In a three-axis camera gimbal this link hangs from the yaw motor and carries the roll motor. The datum is the camera head's centre, with x across, y to the rear and z up. The yaw axis is upright at y = 7; its motor's turning face, 17 mm across, looks down at z = 39, with M2 threads at x = ±5. The fixed housing above ends at z = 43 and has a circular track, 8.5 to 10.6 mm in radius and 3 mm deep, spanning 231 degrees with its middle at the rear, that is to limit yaw to 93 degrees each way.

The roll axis is the y axis. Its motor, 17 mm across and 12 mm long, has its fixed rear face at y = 44.5, with M2 threads at x = ±5, and its bell turns. The rolling yoke ends at y = 32.5, rises to z = 30 at full roll, and has a 3 mm stop lug at 8.9 to 10.1 mm radius, spanning 45 degrees with its middle at +x when level, to be stopped at ±48 degrees. Six 0.7 mm leads pass from the yaw shaft to the roll motor, and four of them go on through its shaft. Both shafts have a 3 mm bore, too narrow for the plugs, so the crimped ends go through bare and click into their plugs afterwards. Under 0.15 kg hangs on it, outdoors; 300 a year.

The loads are small, but the shape has two motor seats at right angles and a bent duct between them. Powder-printed PA12 makes that in one piece, without supports or a mould.

A 24 mm cup takes the yaw motor's face. Its underside is at z = 33, which leaves about 3 mm over the yoke at full roll. From there a bow 14 mm wide runs back and down behind the yoke to a 23 mm pod. The roll motor's base stands in a pilot 3 mm deep, and its bell turns in an 18 mm bore. Both motors are screwed through 2.5 mm floors, with the heads sunk.

The leads lie in a 3.2 mm duct. It is open along its length by a 2 mm slit, first on the inside of the bend and then on the outside, so leads can be laid in from the side. Their plugs go on last, because the crimped ends must first pass the 4 mm holes in both floors and the shafts.

A lug on the cup runs in the housing's track, and a track in the pod's face takes the yoke's lug. Neither axis can wind up the leads.

CAD program (FreeCAD, mm):

```python
"""Yaw arm."""

import FreeCAD as App
import Part
from FreeCAD import Vector

M2_CLEAR = 2.4
YAW_Y, HEAD_Y, HEAD_Z = -149, -156, 70
DAMPER_PLATE_T = 1.5
UPPER_PLATE_Z = 134
DAMPER_H = 9
LOWER_PLATE_Z = UPPER_PLATE_Z - DAMPER_H - DAMPER_PLATE_T
SERVO_D = 17
SERVO_L = 12
SERVO_SCREW = 5
SERVO_ROOM = 18
SERVO_WALL = 2.5
YAW_D = 24
POD_D = 23
YAW_FACE = LOWER_PLATE_Z - SERVO_WALL - SERVO_L - HEAD_Z  # the yaw motor's turning face; ROLL_FACE is the roll motor's
ROLL_FACE = 32.5
GIMBAL_RANGE = {"yaw": (-90, 90), "roll": (-45, 45), "pitch": (-45, 120)}  # degrees; this part uses only roll, as the yaw track is in the housing
STOP_R, STOP_H, STOP_ARC, STOP_PLAY, OVERRUN = (8.9, 10.1), 3, 45, 0.5, 3  # stop lugs, and the degrees that their tracks run on past the range
DUCT_SLIT = 2  # the duct is open along its length, so that leads are laid in from the side
X, Y, Z = Vector(1, 0, 0), Vector(0, 1, 0), Vector(0, 0, 1)


def outline(corners, width):
    """A plate with corners (y, z), centred on x = 0."""
    points = [Vector(-width / 2, y, z) for y, z in corners]
    return Part.Face(Part.makePolygon(points + points[:1])).extrude(X * width)


SERVO_ALONG_X = [-SERVO_SCREW, SERVO_SCREW]
YAW_OFFSET = YAW_Y - HEAD_Y
ARM_BACK, CUP_TOP = ROLL_FACE + SERVO_L + 5.5, YAW_FACE + 3.5
YAW_STOP = App.Placement(Vector(0, YAW_OFFSET, CUP_TOP), App.Rotation(Z, 90))
ROLL_STOP = App.Placement(Vector(0, ROLL_FACE, 0), App.Rotation(X, -90))


def sector(seat, inner, outer, height, start, arc):
    corners = [(inner, 0), (outer, 0), (outer, height), (inner, height), (inner, 0)]
    section = Part.Face(Part.makePolygon([Vector(x, 0, z) for x, z in corners]))
    section.rotate(Vector(0, 0, 0), Z, start)
    return section.revolve(Vector(0, 0, 0), Z, arc).transformed(seat.toMatrix())


def stop_lug(seat):
    """Stands on the moving link, along the joint's axis."""
    return sector(seat, *STOP_R, STOP_H, -STOP_ARC / 2, STOP_ARC)


def stop_track(seat, joint):
    """The lug's room in the other link; its ends keep the leads from being wound up."""
    low, high = GIMBAL_RANGE[joint]
    return sector(seat, SERVO_D / 2, STOP_R[1] + STOP_PLAY, STOP_H + STOP_PLAY, low - OVERRUN - STOP_ARC / 2, high - low + 2 * OVERRUN + STOP_ARC)


def servo_screw_holes(face, direction, depth):
    """Two counterbored holes and the cable's, going in from a motor's mounting face."""
    holes = [Part.makeCylinder(2, depth, face, direction)]
    for x in SERVO_ALONG_X:
        holes.append(Part.makeCylinder(M2_CLEAR / 2, depth, face + X * x, direction))
        holes.append(Part.makeCylinder(2.15, depth, face + X * x + direction * SERVO_WALL, direction))
    return holes


def tunnel(points, d, bend):
    """Runs back along y, then bends down along z."""
    start, corner, end = points
    bend_start = corner - Y * bend
    disc = Part.Face(Part.Wire(Part.Circle(bend_start, Y, d / 2).toShape()))
    return [
        Part.makeCylinder(d / 2, bend_start.y - start.y, start, Y),
        disc.revolve(bend_start - Z * bend, -X, 90),
        Part.makeCylinder(d / 2, corner.z - bend - end.z, end, Z),
    ]


YAW_ROTOR = Vector(0, YAW_OFFSET, YAW_FACE)
ROLL_STATOR = Vector(0, ROLL_FACE + SERVO_L, 0)
ARM_WAY = [Vector(0, YAW_OFFSET, YAW_FACE - 2.8), Vector(0, ARM_BACK - 3, YAW_FACE - 2.8), Vector(0, ARM_BACK - 3, 0)]  # ducts for the leads
ARM_SLITS = [[(YAW_OFFSET, 36), (35, 36), (41, 34.5), (45.5, 30), (35, 24), (YAW_OFFSET, 24)], [(40.5, 34.5), (45, 30), (47, 24), (47, 0), (53, 0), (53, 43), (45.5, 43)]]

under, top = YAW_FACE - 6, CUP_TOP
hub = Part.makeCylinder(YAW_D / 2, top - under, Vector(0, YAW_OFFSET, under))
hub = hub.makeFillet(1.5, [e for e in hub.Edges if e.BoundBox.ZMax < under + 0.1])

bow = outline([(YAW_OFFSET + 5, under), (YAW_OFFSET + 5, top - 1), (ARM_BACK, top - 1), (ARM_BACK, 5), (ARM_BACK - 9, 5), (ARM_BACK - 9, under)], 14)
for y, z, radius in [(ARM_BACK, top - 1, 16), (ARM_BACK - 9, under, 7)]:
    bow = bow.makeFillet(radius, [e for e in bow.Edges if e.CenterOfMass.distanceToPoint(Vector(0, y, z)) < 0.01])

pod = Part.makeCylinder(POD_D / 2, ARM_BACK - ROLL_FACE - 0.6, Vector(0, ARM_BACK, 0), -Y)
part = hub.fuse(bow).fuse(pod).removeSplitter()

part = part.cut(Part.makeCylinder(SERVO_D / 2 + 0.2, 5, YAW_ROTOR))
part = part.cut(Part.makeCylinder(SERVO_D / 2 + 0.2, 3, ROLL_STATOR, -Y))
part = part.cut(Part.makeCylinder(SERVO_ROOM / 2, SERVO_L, ROLL_STATOR - Y * 3, -Y))
for hole in servo_screw_holes(YAW_ROTOR, -Z, 6) + servo_screw_holes(ROLL_STATOR, Y, 5.7):
    part = part.cut(hole)
for duct in tunnel(ARM_WAY, 3.2, 12):
    part = part.cut(duct)
for slit in ARM_SLITS:
    part = part.cut(outline(slit, DUCT_SLIT))
part = part.fuse(stop_lug(YAW_STOP))
part = part.cut(stop_track(ROLL_STOP, "roll"))

result = part.removeSplitter()
Part.show(result)
```
